- Carries the type, serial number and safety marks of a plug-in optical module.
- Sits in a shallow recess in the nickel-plated metal underside: 27.8 x 16.0 mm, 0.15 mm deep, corners of 1.0 mm radius.
- The module slides into a close metal cage, so nothing may stand above the recess's rim or catch on it.
- Printed area needed: at least 24 x 14 mm.
- Case temperature 0 to 70 °C; handled with bare fingers.
- 100,000 a year, applied after final test.

The cage would peel off any edge that stood proud, so thickness comes first. Polyester film of 0.075 mm with 0.025 mm of adhesive makes 0.1 mm in all, and lies 0.05 mm below the rim of the 0.15 mm recess. Polyester also takes 70 °C and fine print, and doesn't tear as paper does.

The outline is 27.4 x 15.6 mm, 0.2 mm smaller than the recess on every side. That is the room for placing it, and it still exceeds the 24 x 14 mm of print asked for. The corners have a 0.8 mm radius, which follows the recess at the same gap and leaves no sharp point to lift. The film is die cut with its adhesive on the back.

The part in FreeCAD (millimetres):

```python
"""Label."""

import FreeCAD as App
import Part
from FreeCAD import Vector

LABEL_L = 27.4
LABEL_W = 15.6
LABEL_T = 0.1
LABEL_R = 0.8

label = Part.makeBox(LABEL_L, LABEL_W, LABEL_T, Vector(-LABEL_L / 2, -LABEL_W / 2, 0))
corners = [
    e for e in label.Edges
    if abs(e.Vertexes[0].Z - e.Vertexes[1].Z) > LABEL_T / 2
]
result = label.makeFillet(LABEL_R, corners)

Part.show(result)
```
